Design the printed face of an alarm panel's control area: it names 30 lamps and six buttons and gets wiped clean. We need 4,000 a year.

It lies on a moulded face that is flat over 177.5 × 97.5 mm, with corners of about 2.8 mm radius. The steel front begins 1.2 mm above that face; its window is 169 × 88 mm on the same centre, but the lower edge is stepped: from the left side to 26.5 mm right of centre it lies 6 mm higher, then slopes down to the full depth at 37.5 mm. Print below that edge is hidden.

From that centre, in mm, these come through the face:

- 5 mm lamps in openings of 5.3 mm: eight columns at 9.15 pitch about x −41.2, plus one at x 74.5, all at y 28.5 and 18.5; and two columns of six, x 7 and 39.5, from y 28.5 down at pitch 10.
- Six 10.2 mm buttons in openings of 10.6 mm, three across and two down, pitch 22.7, centred at (−41.2, −9.7).

The buttons slide, and must never rub or catch on it.

A film can carry all the lettering and take every opening in one cut. I use 0.25 mm polycarbonate, printed flat and then die cut, outline and holes in one stroke. It leaves 0.95 mm below the steel.

The outline is 177 × 97 mm, which keeps it about 0.25 mm inside the edge of the flat face so that it does not lift over the rounding. It still runs at least 4 mm under the steel all round, so its edge is hidden. The 2.5 mm corners follow those of the face.

Each hole is 0.4 mm larger than the opening beneath: 11 mm for buttons and 5.7 mm for lamps. A film stuck on up to 0.2 mm out of place therefore stays off the sliding caps. Between neighbouring lamps 3.45 mm of film remains, enough for the cutting die.

CAD program (FreeCAD, mm):

```python
"""Overlay."""

import FreeCAD as App
import Part
from FreeCAD import Vector

KEYPAD_X, KEYPAD_Y, KEY_PITCH = -41.2, -9.7, 22.7
LED_TOP, LED_ROW, ZONE_PITCH, STATUS_X, FIRE_X = 28.5, 10, 9.15, (7, 39.5), 74.5
ZONES = 8
KEYS = [(KEYPAD_X + i * KEY_PITCH, KEYPAD_Y + j * KEY_PITCH) for j in (0.5, -0.5) for i in (-1, 0, 1)]
ZONE_X = [KEYPAD_X + (i - (ZONES - 1) / 2) * ZONE_PITCH for i in range(ZONES)]
STATUS = [(x, LED_TOP - i * LED_ROW) for x in STATUS_X for i in range(6)]
RED = [(x, LED_TOP) for x in ZONE_X] + [(FIRE_X, LED_TOP - i * LED_ROW) for i in range(2)]
YELLOW = [(x, LED_TOP - LED_ROW) for x in ZONE_X] + STATUS[:6] + STATUS[8:]
GREEN = STATUS[6:8]
LEDS = RED + YELLOW + GREEN
LED_HOLE = 5.3
BUTTON_HOLE = 10.6
OVERLAY, OVERLAY_T, OVERLAY_PLAY = (177, 97), 0.25, 0.4
OVERLAY_HOLES = [(KEYS, BUTTON_HOLE + OVERLAY_PLAY), (LEDS, LED_HOLE + OVERLAY_PLAY)]
FILM_R = 2.5
size = OVERLAY
thickness = OVERLAY_T
radius = FILM_R
holes = OVERLAY_HOLES

result = Part.makeBox(*size, thickness, Vector(-size[0] / 2, -size[1] / 2, 0))
corners = [e for e in result.Edges if e.BoundBox.ZLength > thickness / 2]
result = result.makeFillet(radius, corners)
for places, d in holes:
    result = result.cut(
        [Part.makeCylinder(d / 2, thickness + 2, Vector(x, y, -1)) for x, y in places]
    )

Part.show(result)
```
